- Front half of the round shoulder of a toy robot's left arm. It joins arm to body and is in full view.
- Datum: the shoulder's centre; x outward, y to the rear, z up. The ball is 33 mm across.
- The rear half meets it at y = 0, with pegs 1.6 mm across and 2 mm long at (x, z) = (0, −10.2) and (10.8, −22).
- The arm's axle, 14 mm across with flats at y = ±4.8, enters from the body and ends at x = 1.6. A 2.2 mm thread-forming screw crosses it from behind at x = −6.4, z = 0.
- The body's collar ends at x = −13.
- A domed cap, 1.9 mm thick, closes the ball round the direction (0.65, −0.52, 0.55), out to 59° from it.
- The forearm's bore is 16.8 mm, upright at x = 5.5, from z = −23 down. A 4.6 mm boss in it crosses at z = −31.
- A child pulls the hand down with 69 N; half of it comes here.

A hollow ball can't leave a mould whole, so the shoulder splits at y = 0 and each half is drawn forward or back. This half is ABS, painted silver.

The shell is 2.1 mm thick, and 3 mm at the flat side, x = −12.5, where the axle enters. That side clears the collar by 0.5 mm. A rib at x = 0 gives the axle a second seat, which steadies the ball. It ends at z = −2, under the cap.

The recess follows the axle's flat with 0.05 mm of room and keys the arm to it. A 4.6 mm boss in front of the flat takes the cross screw's thread.

Below, a stub 16.6 mm across enters the forearm, whose boss passes through a 5.05 mm hole. Half the pull, 35 N on 4.6 × 2.1 mm, is 3.6 MPa, and 3.5 mm of wall remains under the hole.

The cap's seat is a cone from the ball's centre, so the cap centres itself when glued.

The part in CadQuery (millimetres):

```python
"""Left shoulder front."""

import math
import cadquery as cq

THIN = 1.6
FINE_DRAFT = 0.6
GAP = 0.05
PILOT, BOSS = 1.76, 4.6
PEG_D, PEG_L, PEG_BOSS = 1.6, 2, 3.6  # they locate two halves
JOURNAL_D = 14
BALL_R, BALL_FLAT = 16.5, -12.5
BALL_SHELL, BALL_WALL = 2.1, 3  # the second at the flat, which carries the arm
AXLE_FLANGE = (-16.8, -15, 20)
PLUG_END, PLUG_FLAT, CROSS_X = 1.6, 4.8, -6.4  # the axle's end in the ball, and the screw through both
BALL_PEGS = ((0, -10.2), (10.8, -22))
CAP_AXIS, CAP_ANGLE = (0.65, -0.52, 0.55), 59
STUB_X, STUB_R, STUB_END, ARM_SCREW_Z = 5.5, 8.3, -37, -31


def lean(start, end, draft):
    return abs(end - start) * math.tan(math.radians(draft))


def post(at, start, end, d, draft=0):
    """A round post toward the front, from y = start to y = end."""
    base, way, length = cq.Vector(at[0], start, at[1]), cq.Vector(0, -1, 0), start - end
    if draft:
        solid = cq.Solid.makeCone(d / 2, d / 2 - lean(start, end, draft), length, base, way)
    else:
        solid = cq.Solid.makeCylinder(d / 2, length, base, way)
    return cq.Workplane(obj=solid)


def block(xs, zs, start, end):
    """A block that narrows toward the front."""
    return (
        cq.Workplane("XZ", origin=((xs[0] + xs[1]) / 2, start, (zs[0] + zs[1]) / 2))
        .rect(xs[1] - xs[0], zs[1] - zs[0])
        .extrude(start - end, taper=FINE_DRAFT)
    )


def rib(xs, zs, start, end):
    """A rib that widens toward the front; its sizes are those at the start."""
    more = 2 * lean(start, end, FINE_DRAFT)
    return (
        cq.Workplane("ZX", origin=((xs[0] + xs[1]) / 2, end, (zs[0] + zs[1]) / 2))
        .rect(zs[1] - zs[0] + more, xs[1] - xs[0] + more)
        .extrude(start - end, taper=FINE_DRAFT)
    )


def turned(profile):
    """A solid of revolution about the stub's axis; the profile's points are radius and level."""
    return (
        cq.Workplane("YZ", origin=(STUB_X, 0, 0))
        .polyline(profile)
        .close()
        .revolve(360, (0, 0, 0), (0, 1, 0))
    )


def ball(r):
    return cq.Workplane(cq.Plane((0, 0, 0), (0, -0.6, 0.8), (1, 0.08, 0.06))).sphere(r)


def axle_plug(grow=0):
    """The axle's end in the ball; two flats key it."""
    start, end = BALL_FLAT - 20 * grow, PLUG_END + 1
    r = JOURNAL_D / 2 + grow
    journal = cq.Solid.makeCone(
        r,
        r - lean(AXLE_FLANGE[1], end, FINE_DRAFT),
        end - AXLE_FLANGE[1],
        cq.Vector(AXLE_FLANGE[1], 0, 0),
        cq.Vector(1, 0, 0),
    )
    flats = (
        cq.Workplane("YZ", origin=(start, 0, 0))
        .rect(2 * (PLUG_FLAT + grow), 20)
        .extrude(end - start, taper=FINE_DRAFT)
    )
    return cq.Workplane(obj=journal).intersect(flats)


def cap_opening():
    across = (-CAP_AXIS[2], 0, CAP_AXIS[0])
    return (
        cq.Workplane(cq.Plane((0, 0, 0), CAP_AXIS, across))
        .polyline([(0, 0), (20, 20 * math.tan(math.radians(CAP_ANGLE))), (20, 0)])
        .close()
        .revolve(360, (0, 0, 0), (1, 0, 0))
    )


def shoulder_body(inset):
    r = STUB_R - inset
    stub = turned([(0, -3), (r + 2.1, -3), (r, -18), (r, STUB_END - 1), (0, STUB_END - 1)])
    return ball(BALL_R - inset).union(stub)


def make_left_shoulder_front():
    half = shoulder_body(0).intersect(block((BALL_FLAT, 30), (STUB_END, 30), 0, -30))
    half = half.cut(shoulder_body(BALL_SHELL).intersect(block((BALL_FLAT + BALL_WALL, 30), (-50, 30), 1, -30)))
    half = half.cut(cap_opening())
    half = half.cut(turned([(STUB_R + 0.5, -18.4), (STUB_R - 0.3, -19), (STUB_R + 0.5, -19.6)]))
    half = half.cut(post((STUB_X, ARM_SCREW_Z), 0, -20, BOSS + 0.45))  # for the forearm's screw

    inside, at, flat = shoulder_body(BALL_SHELL / 2), (CROSS_X, 0), -(PLUG_FLAT + GAP)
    # the axle's second seat; in front it ends under the cap
    half = half.union(rib((-THIN / 2, THIN / 2), (-12.5, -2), 0, -20).intersect(inside))
    for place in BALL_PEGS:
        half = half.union(post(place, 0, -20, PEG_BOSS, -FINE_DRAFT).intersect(inside))
        half = half.cut(post(place, 0, -(PEG_L + 1), PEG_D + 2 * GAP))

    half = half.union(post(at, flat, -20, BOSS, -FINE_DRAFT).intersect(inside))
    half = half.union(rib((BALL_FLAT + 1, CROSS_X), (-1, 1), flat, -20).intersect(inside))
    half = half.cut(post(at, flat, -12.5, PILOT, FINE_DRAFT))  # for a thread-forming screw
    return half.cut(axle_plug(GAP))


result = make_left_shoulder_front()
```
